Under a robot's wrist bracket, this plate carries a reducer below and its motor above, both on one upright axis; x runs toward the arm. The reducer is 145 mm across, with a 105 mm spigot 5 mm high and eight M6 screws on a 123 mm circle that reach 18 mm up, and its 19 mm input bore extends from 15 mm above its mounting face to 11 mm below; the motor has a 70 mm spigot, a 35 mm shaft and four M5 screws on a 90 mm circle. Upright side plates stand at y ±75 from x -55 to 80, 120 kg hang from the reducer with up to 550 N m of tilt in an emergency stop, an M6 earth screw is needed, and 150 are made a year.

Motor and reducer share a shaft, so their two seats must be true to each other. The plate is laser-cut from S355 and welded to its sides first; the seats are machined afterwards.

The motor's shaft sets the thickness. With 25 mm, the shaft ends 10 mm below the reducer's face and fills 25 of the 26 mm input bore. The M6 threads also find their 18 mm.

The motor's spigot sits in a 70 mm bore, which runs right through and gives the reducer's input room to turn. From below, a 105 mm recess, 6 mm deep, takes the reducer's spigot.

Tilt and weight load the worst M6 screw with 4 × 550 / (8 × 0.123) + 1,180 / 8 N = 2.4 kN.

The plate is 150 mm wide, to meet the side plates. Beyond their front edge it runs on as a tapered nose to x -75, because the reducer reaches 72.5 mm from the axis. The earth screw's hole is in a rear corner.

CAD program (OpenSCAD, mm):

```openscad
// Wrist base.

$fn = 192;

WRIST_AHEAD = 125;
TUBE_W = 150;
WRIST_BASE_T = 25;
WRIST_FRONT = -180;
SMALL_SPIGOT = 70;
SMALL_PCD = 90;
WRIST_SPIGOT = 105;
WRIST_PCD = 123;
WRIST_RECESS = 6;
WRIST_EARTH = [55, 58];
eps = 0.01;

function polar(r, angle) = [r * cos(angle), r * sin(angle)];

function bolt_circle(d, count, start = 0) =
    [for (k = [0 : count - 1]) polar(d / 2, start + 360 * k / count)];

module holes(points, d, z0, z1) {
    for (p = points)
        translate([p[0], p[1], z0 - eps])
            cylinder(d = d, h = z1 - z0 + 2 * eps);
}

// A bore that fits, with its lead-in; a negative depth goes up from the underside.
module seat(d, top, depth, lead = 0.5) {
    translate([0, 0, top])
        mirror([0, 0, depth > 0 ? 1 : 0])
            translate([0, 0, -eps]) {
                cylinder(d = d, h = abs(depth) + eps);
                cylinder(r1 = d / 2 + lead + eps, r2 = d / 2 - eps, h = lead + 2 * eps);
            }
}

module wrist_base_outline() {
    half = TUBE_W / 2;
    front = WRIST_FRONT + WRIST_AHEAD;
    side = 40;  // half the length of the flat nose, to its sharp corners
    r = 20;
    turn = atan2(front + half, half - side);

    hull() {
        polygon([[half, -half], [half, half], [front, half], [front, -half]]);
        for (s = [-1, 1])
            translate([-half + r, s * (side - r * tan(turn / 2))])
                circle(r);
    }
}

// On the wrist's axis; the reducer's spigot enters from below and the motor's from above.
module wrist_base() {
    difference() {
        linear_extrude(WRIST_BASE_T) wrist_base_outline();
        seat(SMALL_SPIGOT, WRIST_BASE_T, WRIST_BASE_T);
        seat(WRIST_SPIGOT, 0, -WRIST_RECESS);
        holes(concat(bolt_circle(WRIST_PCD, 8, 22.5), [WRIST_EARTH]), 6, 0, WRIST_BASE_T);
        holes(bolt_circle(SMALL_PCD, 4, 45), 5, WRIST_RECESS, WRIST_BASE_T);
    }
}

wrist_base();
```
